- Stops dust from slipping past the filter of a robot's dust bin on its way to the fan.
- Datum: the middle of the filter's rear face.
- Filter: 64 wide, 20 high; it is pushed in from above and replaced by the owner. The gasket is glued to its rear face.
- Bin wall: 1.5 behind the filter. Its outlet is 56.5 wide, centred, and reaches 8.4 above and 7.5 below the datum.
- Lips at the filter's front keep it from moving away from the wall.
- Suction pulls the filter toward the outlet, with up to 3.8 N when it is clogged.
- One comes with each robot: 200,000 a year, plus spares.

A frame of soft foam, die cut from 2 mm sheet, fills the 1.5 mm gap with 0.5 mm of squeeze. That is little enough to slide the filter in by hand, and suction only presses it tighter.

It is 63 × 20 mm, so it stays within the filter's face and goes in the bin with the old filter.

The window is 56.5 × 15.3 mm with rounded corners. At the sides and the bottom it matches the outlet. At the top it stops 0.6 mm short of the outlet's edge, because the outlet sits high there: this keeps the upper strip 2.2 mm wide, where it would otherwise be 1.6 mm and tear easily. The side strips are 3.25 mm wide and the lower one 2.5 mm.

The model, in FreeCAD:

```python
"""Filter gasket.

The middle of the filter's rear face is at (-41.25, 34, 0); y points down, and z from the filter to the bin's wall.
"""

import FreeCAD as App
import Part
from FreeCAD import Vector

BIN_TOP = 22
OUTLET = (-69.5, -13, 24.6, 41.5)
FILTER = (64, 30, 20)


def prism(x0, x1, y0, y1, r, thickness):
    """A plate on z = 0 with its upright edges rounded to r."""
    box = Part.makeBox(x1 - x0, y1 - y0, thickness, Vector(x0, y0, 0))
    return box.makeFillet(r, [e for e in box.Edges if e.BoundBox.ZLength > thickness / 2])


def oblong(length, width, r, at, thickness):
    x, y = at
    return prism(x - length / 2, x + length / 2, y - width / 2, y + width / 2, r, thickness)


def gasket(outline, hole):
    return outline.cut(hole)


x0, x1, z0, z1 = OUTLET
thickness = 2

result = gasket(
    oblong(FILTER[0] - 1, FILTER[2], 1, ((x0 + x1) / 2, BIN_TOP + 2 + FILTER[2] / 2), thickness),
    prism(x0, x1, z0 + 1.6, z1, 2, thickness),
)
Part.show(result)
```
